- Job: hold a small reed switch against an air cylinder's barrel, 150 mm in diameter, so that vibration and tugs on its lead don't shift it.
- Switch: 18 mm wide. Its long edges are bevelled 1.8 mm, of which 0.8 mm is left below the channel's floor. A channel 12.2 mm wide and 1 mm deep crosses its back; the channel's floor is 13 mm above the barrel.
- Bracket: stands on one side of the switch, its top level with the channel's floor. It has an M4 thread 17 mm from the switch's centre line. Its flat top ends 22.8 mm from that line. The bracket sits on a tie rod, 34.3 mm from the line, and can turn on it until its set screw is tightened.
- The other side of the switch is free, but nothing there may touch the barrel.
- The switch must come off with one screw.
- Indoor air, −5 to 60 °C.
- Needed: 360 a year.

One screw on one side means the other side must be held by shape. The strap is therefore an L: a flat that crosses the switch and a hook that turns down its free side.

It is laser cut from 0.76 mm 304 sheet and bent once on a brake, so it needs no press tool. Stainless is springy enough at this thickness and needs no plating.

The strap is 12 mm wide and lies in the 12.2 mm channel, which stops the switch from sliding lengthwise. Being thinner than the channel is deep, it doesn't stand above the switch.

The hook reaches 8 mm down the side, which leaves 5.5 mm to the barrel. The bend has a 1 mm inside radius. On the bracket side the flat ends 22.5 mm from the centre line, short of the end of the bracket's flat top. Its 4.5 mm hole, 17 mm out, gives the M4 screw a little play.

The strap is flat, and the bracket supplies the pressure. Merely screwed down on two level tops, the strap wouldn't press on the switch, and a switch only 0.1 mm too thin would be loose. The bracket's set screw is therefore tightened last, and the assembly instructions must say so: with the strap screwed on, push on the M4 screw toward the barrel with about 30 N while tightening the set screw. That puts 30 × 17.3 / 34.3 = 15 N on the switch and bends the strap to about 180 MPa, under the 205 MPa at which 304 yields. The bracket then stays locked, and the switch comes off with the M4 screw alone. A new switch of another thickness needs the push again.

The model, in CadQuery:

```python
"""Switch strap.

The origin is on the barrel's axis, level with the middle of the strap's width.
x runs from the switch's centre line toward the bracket, y outward, z along the barrel.
The strap is flat: it presses on the switch because the bracket is pushed toward the barrel as it is locked.
"""

import cadquery as cq

CLEAR = {4: 4.5, 5: 5.5, 6: 6.6, 16: 17.5}
BARREL_D = 150
SWITCH_W = 18
SWITCH_T = 13
STRAP_SCREW_X = 17
STRAP_T, STRAP_W, STRAP_HOOK, STRAP_END, STRAP_BEND = 0.76, 12, 8, 22.5, 1
BARREL_R = BARREL_D / 2
SWITCH_BACK = BARREL_R + SWITCH_T
BRACKET_SCREW = (STRAP_SCREW_X, SWITCH_BACK, 0)

inner_x = -SWITCH_W / 2
outer_x = inner_x - STRAP_T
outer_y = SWITCH_BACK + STRAP_T
bend_x, bend_y = inner_x + STRAP_BEND, SWITCH_BACK - STRAP_BEND

strap = (
    cq.Workplane("XY")
    .moveTo(outer_x, SWITCH_BACK - STRAP_HOOK)
    .lineTo(outer_x, bend_y)
    .tangentArcPoint((bend_x, outer_y), relative=False)
    .lineTo(STRAP_END, outer_y)
    .lineTo(STRAP_END, SWITCH_BACK)
    .lineTo(bend_x, SWITCH_BACK)
    .tangentArcPoint((inner_x, bend_y), relative=False)
    .lineTo(inner_x, SWITCH_BACK - STRAP_HOOK)
    .close()
    .extrude(STRAP_W / 2, both=True)
    .copyWorkplane(cq.Workplane("ZX", origin=BRACKET_SCREW).workplane(offset=STRAP_T))
    .hole(CLEAR[4])
)

result = strap
```
